A robot finger ends in a rigid nail, and it needs a soft gripping pad under it. This is for the three digits without touch sensors, so thirty a year.

Datum: the joint end of the tip, heights from the palm side. The nail's flat underside is at a height of 6 mm. It is 18 wide, runs from x = 3 to x = 20 and ends in a half circle. A rigid end plate fills x = 0 to 3. The nail has three undercut pits, 1.6 mm at the mouth, 2.4 inside and 1.6 deep, at (5, -7), (10, 7) and (17.5, 0). It also has an unused sensor recess at x = 9.5, 10.4 across and up to 2.6 deep, with a groove out to its edge. A tape tail, 8 x 0.3 mm, will later be pushed through the end plate at a height of 1, as far as x = 5.

The tip presses with 1.8 N and mustn't peel off.

Peeling is the risk, so I cast the pad in silicone straight onto the primed nail. It fills the three undercut pits and holds there like rivets. The pits are blind and would trap air under a plain pour, so each is first filled from its floor up through a thin needle. It also fills the empty sensor recess and its groove, which leaves no void under the pad and adds more grip. A pad cast separately would have to be glued and would miss the undercuts.

The pad follows the nail's outline, 18 mm wide with a half-round end, and takes up the full 6 mm below it, so the finger's palm side runs on level. The lower edges are rounded by 5 mm at the sides and the tip, so an object held at a slant meets a curve. The rear edge stays square against the end plate.

A slot 8.4 x 0.7 mm runs 2.2 mm into the pad behind the plate, to take the end of the tape. A blade in the mould keeps it open.

CAD program (FreeCAD, mm):

```python
"""Fingertip pad."""

import FreeCAD as App
import Part
from FreeCAD import Vector

PLAY = 0.2  # on each side of a printed fit
FINGER_W, FINGER_T = 18, 15
FINGER_R = FINGER_W / 2
CROWN_Z = FINGER_T - FINGER_R
TIP_L = 20
TAPE_W, TAPE_T, TAPE_Z, TAPE_TAIL = 8, 0.3, 1, 5  # woven tape that ties the joint to the tip; TAPE_Z is the height of its lower face
NAIL_PLATE_T = 3
PAD_EDGE_R = 5
SENSOR_X = 9.5
DISC_D, DISC_T, DISC_POCKET_D, DISC_POCKET_H = 10, 0.4, 8.5, 2.6
PAD_KEYS, PAD_KEY_D, PAD_KEY_HEAD_D, PAD_KEY_L = ((5, -7), (10, 7), (17.5, 0)), 1.6, 2.4, 1.6
LEAD_GROOVE_W, LEAD_ANGLE = 1.4, 110


def tail_slot():
    """The tape's tail is bonded in this slot. In a fingertip it runs right through the nail's plate."""
    width = TAPE_W + 2 * PLAY
    return Part.makeBox(TAPE_TAIL + PLAY, width, TAPE_T + 2 * PLAY, Vector(0, -width / 2, TAPE_Z - PLAY))


def nail_pocket():
    """The disc's seat, the hollow behind it and the groove for its leads."""
    at = Vector(SENSOR_X, 0, CROWN_Z)
    seat = Part.makeCylinder((DISC_D + 2 * PLAY) / 2, DISC_T, at)
    hollow = Part.makeCylinder(DISC_POCKET_D / 2, DISC_POCKET_H, at)
    groove = Part.makeBox(FINGER_W, LEAD_GROOVE_W, DISC_POCKET_H, Vector(0, -LEAD_GROOVE_W / 2, 0))
    groove.rotate(Vector(0, 0, 0), Vector(0, 0, 1), LEAD_ANGLE)
    groove.translate(at)
    return seat.multiFuse([hollow, groove]).removeSplitter()


def pad_keys():
    """Dovetail pits in the nail, in which the pad is anchored."""
    return [Part.makeCone(PAD_KEY_D / 2, PAD_KEY_HEAD_D / 2, PAD_KEY_L, Vector(x, y, CROWN_Z)) for x, y in PAD_KEYS]


def nail_round():
    """The round of the nail, which bounds the lead groove."""
    return Part.makeCylinder(FINGER_R, TIP_L, Vector(0, 0, CROWN_Z), Vector(1, 0, 0))


def pad_body(edge_radius):
    tip_x = TIP_L - FINGER_R
    a = Vector(tip_x, FINGER_R, 0)
    b = Vector(NAIL_PLATE_T, FINGER_R, 0)
    c = Vector(NAIL_PLATE_T, -FINGER_R, 0)
    d = Vector(tip_x, -FINGER_R, 0)
    outline = Part.Wire([
        Part.LineSegment(a, b).toShape(),
        Part.LineSegment(b, c).toShape(),
        Part.LineSegment(c, d).toShape(),
        Part.Arc(d, Vector(TIP_L, 0, 0), a).toShape(),
    ])
    pad = Part.Face(outline).extrude(Vector(0, 0, CROWN_Z))
    # the lower edges, except the one at the nail's plate
    edges = [e for e in pad.Edges if abs(e.CenterOfMass.z) < 0.01 and e.CenterOfMass.x > NAIL_PLATE_T + 0.01]
    return pad.makeFillet(edge_radius, edges)


def make_fingertip_pad():
    """Cast on the primed nail; it fills the dovetail pits and the empty disc pocket."""
    pocket = nail_pocket().common(nail_round())
    pad = pad_body(PAD_EDGE_R).multiFuse([pocket] + pad_keys()).removeSplitter()
    return pad.cut(tail_slot()).removeSplitter()


result = make_fingertip_pad()
Part.show(result)
```
